A fire hose tugs at the rear of a robot's feed pipe. The pipe lies in a saddle there, and something must keep it from lifting out.

Measured from the pipe's axis:
- Pipe: 60.3 across, bare stainless steel.
- Saddle: under the pipe, 54 long, with flat upright flanks 60.3 apart that end 34 below the axis, on top of a cross bar.
- Each flank has two M4 threads, 8 deep, 27 below the axis and 16 either side of the saddle's middle.
- Load: 740 N upward, when the hose is lifted with 500 N at the coupling.
- The pipe goes in and out with the saddle in place.
- Wet, outdoors, near fire.

60 are needed each year.

An upward pull on a round pipe suits a thin band in tension. I cut a strip of 5052-H32, 1.5 thick, and roll it to an inverted U. The top follows the pipe at a radius of 30.15, and the legs run straight down the saddle's flanks, which are just as far apart.

The band is 54 wide, the saddle's full length. Beside its two 4.5 holes each leg keeps 45 × 1.5 = 67 mm², so 740 N over both legs gives 5.5 MPa. The holes decide more: four M4 screws take 185 N each, or 31 MPa of bearing on 1.5 mm, which is still low for this alloy.

The legs end 33 below the axis, 1 clear of the cross bar, so the band seats on the pipe first. With four screws out it lifts off upward. Powder coat protects it.

The part in OpenSCAD (millimetres):

```openscad
// Pipe strap.

$fn = 192;

PIPE_D = 60.3;
PIPE_Z = 507;
BAR_Z = 457;
BAR_H = 16;
STRAP_W = 54;
STRAP_T = 1.5;
STRAP_SCREW_Z = 480;
CLEAR_M4 = 4.5;

eps = 0.01;

r = PIPE_D / 2;
t = STRAP_T;
end = BAR_Z + BAR_H - PIPE_Z + 1;

// A round top of the given radius, with straight sides down to y = bottom.
module arch(radius, bottom) {
    circle(radius);
    translate([-radius, bottom])
        square([2 * radius, -bottom]);
}

difference() {
    linear_extrude(STRAP_W, center = true)
        difference() {
            arch(r + t, end);
            arch(r, end - eps);
        }

    // Screw holes through both legs
    for (z = [-16, 16])
        translate([0, STRAP_SCREW_Z - PIPE_Z, z])
            rotate([0, 90, 0])
                cylinder(d = CLEAR_M4, h = 2 * (r + t + eps), center = true);
}
```
